- Carries two antennas at the tail of a small drone and gives way in a crash.
- Datum: the tail post's axis on the upper deck's top face; x toward the tail, z up.
- The post has an M2 thread. The deck is 1.5 mm thick, with a window 6 mm wide from x = -17 to -6.5.
- Video antenna: a stem 2.6 mm in diameter under a cap 15 mm across, 2.2 g. It should lean back, away from the camera ahead.
- Radio antenna: a sleeve 4.6 mm in diameter and 8 mm long, lying across the craft, with a rod out of each end. Its thin lead leaves from the middle, forward.
- Both antennas must be replaceable without glue.
- The holder must not turn on its single screw, nor let it work loose.
- Stay behind x = -11, to leave the window's front free for a plug. 2,000 a year.

Antennas break when their holder is stiff, so this one is moulded in TPU and grips both by stretch. The sleeve's bore is 4.3 mm, 0.3 mm under size, with a shoulder at one end as a stop. A 1.2 mm slit along its front lets the lead slide in.

The stem's socket is 2.3 mm and rises rearward at 30°. It grips about 7.5 mm of the stem and passes under the sleeve with some 0.8 mm between the bores. Being slanted, it is drilled after moulding.

A screw head would sink into TPU. A flanged steel bush, 1.3 mm long under its flange, therefore stands in the 1.5 mm floor: the floor is squeezed by 0.2 mm, and the screw tightens on metal.

A key 1.4 mm deep drops into the rear end of the deck's window and stops the holder turning. The foot ends at x = -9.5, but the 8.4 mm tube round the sleeve overhangs it to x = -11.0: the limit is just kept, with nothing to spare. The screw lies beneath the stem, so the video antenna goes in after it.

CAD program (build123d, mm):

```python
"""Antenna holder."""

import math
from build123d import *

GRIP = 0.3  # what is pushed into TPU is this much larger than its hole
PLAY = 0.2  # between a moulding and what lies in it
PLATE_Z, PLATE_T = 24.4, 2.5
DECK = PLATE_Z + PLATE_T
NOTCH_R = 1.2
POST_L = 25
TAIL_POST = (28, 0)
TOP_Z, TOP_T = DECK + POST_L, 1.5
ROOF = TOP_Z + TOP_T
WINDOW_X, WINDOW_W = (11, 21.5), 6  # over the video unit's antenna socket; its rear end keys the antenna holder
HOLDER_FRONT_X, HOLDER_HALF, HOLDER_H, HOLDER_FLOOR, HOLDER_TAIL_R = 18.5, 4.8, 3.8, 1.5, 3.7
HOLDER_KEY_H = 1.4
BUSH_D = 3
BUSH_FLANGE_D = 5
T_AT = (21.2, 60.9)
T_TUBE_D = 8.4
T_SLEEVE_D = 4.6
T_SLEEVE_L = 8
T_SLIT = 1.2  # the antenna's lead slides along it
DOME_AT = (33.8, 63.4)
DOME_RISE = 30
STEM_D = 2.6
STEM_L = 17.2
BOTTOM = (Align.CENTER, Align.CENTER, Align.MIN)
TOP = (Align.CENTER, Align.CENTER, Align.MAX)


def polar(radius, angle, about=(0, 0)):
    return about[0] + radius * math.cos(math.radians(angle)), about[1] + radius * math.sin(math.radians(angle))


def turned(points):
    """A half section through (radius, z) points, to be revolved about z."""
    with BuildSketch(Plane.XZ) as section:
        Polygon(*points, align=None)
    return section.sketch


def window(play=0.0):
    with BuildSketch() as outline:
        with Locations((sum(WINDOW_X) / 2, 0)):
            RectangleRounded(WINDOW_X[1] - WINDOW_X[0] - play, WINDOW_W - play, NOTCH_R)
    return outline.sketch


def dome_plane(x0=0, z0=0):
    """The video antenna's frame: z along its stem, the origin in the middle of its cap."""
    ahead, up = polar(1, DOME_RISE)
    return Plane((DOME_AT[0] - x0, 0, DOME_AT[1] - z0), x_dir=(0, 1, 0), z_dir=(ahead, 0, up))


def holder_well():
    """The room for the tail screw and its bush."""
    with BuildPart() as well:
        r, top = BUSH_FLANGE_D / 2 + PLAY / 2, 5 * HOLDER_H
        revolve(turned([(0, 0), (BUSH_D / 2, 0), (BUSH_D / 2, HOLDER_FLOOR), (r, HOLDER_FLOOR), (r + 0.2, top), (0, top)]), Axis.Z)
    return well.part


def holder_blank():
    """The antenna holder as moulded: built about the tail post, z up from the top plate."""
    x0 = TAIL_POST[0]
    front, tube = HOLDER_FRONT_X - x0, (T_AT[0] - x0, T_AT[1] - ROOF)
    with BuildPart() as holder:
        with BuildSketch(Plane.XZ):
            Polygon((front, 0), (HOLDER_TAIL_R, 0), (HOLDER_TAIL_R, HOLDER_H), (0.6, HOLDER_H), polar(T_TUBE_D / 2 - 0.2, 35, tube), (front, tube[1]), align=None)
        extrude(amount=HOLDER_HALF, both=True)
        with BuildSketch():
            with BuildLine():
                flank = polar(HOLDER_TAIL_R, 80)
                Polyline(flank, (tube[0], HOLDER_HALF), (front, HOLDER_HALF), (front, -HOLDER_HALF), (tube[0], -HOLDER_HALF), (flank[0], -flank[1]))
                ThreePointArc((flank[0], -flank[1]), (HOLDER_TAIL_R, 0), flank)
            make_face()
        extrude(amount=2 * tube[1], mode=Mode.INTERSECT)
        with BuildSketch():  # the key that drops into the top plate's window
            with Locations((-x0, 0)):
                add(window(PLAY / 2))
            split(bisect_by=Plane.YZ.offset(front))
        extrude(amount=-HOLDER_KEY_H)
        with Locations(Location((tube[0], 0, tube[1]), (90, 0, 0))):
            Cylinder(T_TUBE_D / 2, 2 * HOLDER_HALF)
            Cylinder(T_SLEEVE_D / 2 - 0.6, 2 * HOLDER_HALF, mode=Mode.SUBTRACT)
            with Locations((0, 0, -T_SLEEVE_L / 2)):  # a shoulder on the right stops the antenna
                Cylinder((T_SLEEVE_D - GRIP) / 2, 2 * HOLDER_HALF, align=BOTTOM, mode=Mode.SUBTRACT)
            Box(T_TUBE_D, T_SLIT, 4 * HOLDER_HALF, align=(Align.MAX, Align.CENTER, Align.CENTER), mode=Mode.SUBTRACT)
        add(holder_well(), mode=Mode.SUBTRACT)
    return holder.part


with BuildPart() as holder:
    add(holder_blank())
    with Locations(dome_plane(TAIL_POST[0], ROOF)):  # 7.5 mm of the stem are gripped
        Cylinder((STEM_D - GRIP) / 2, 2 * STEM_L, align=TOP, mode=Mode.SUBTRACT)

result = holder.part
```
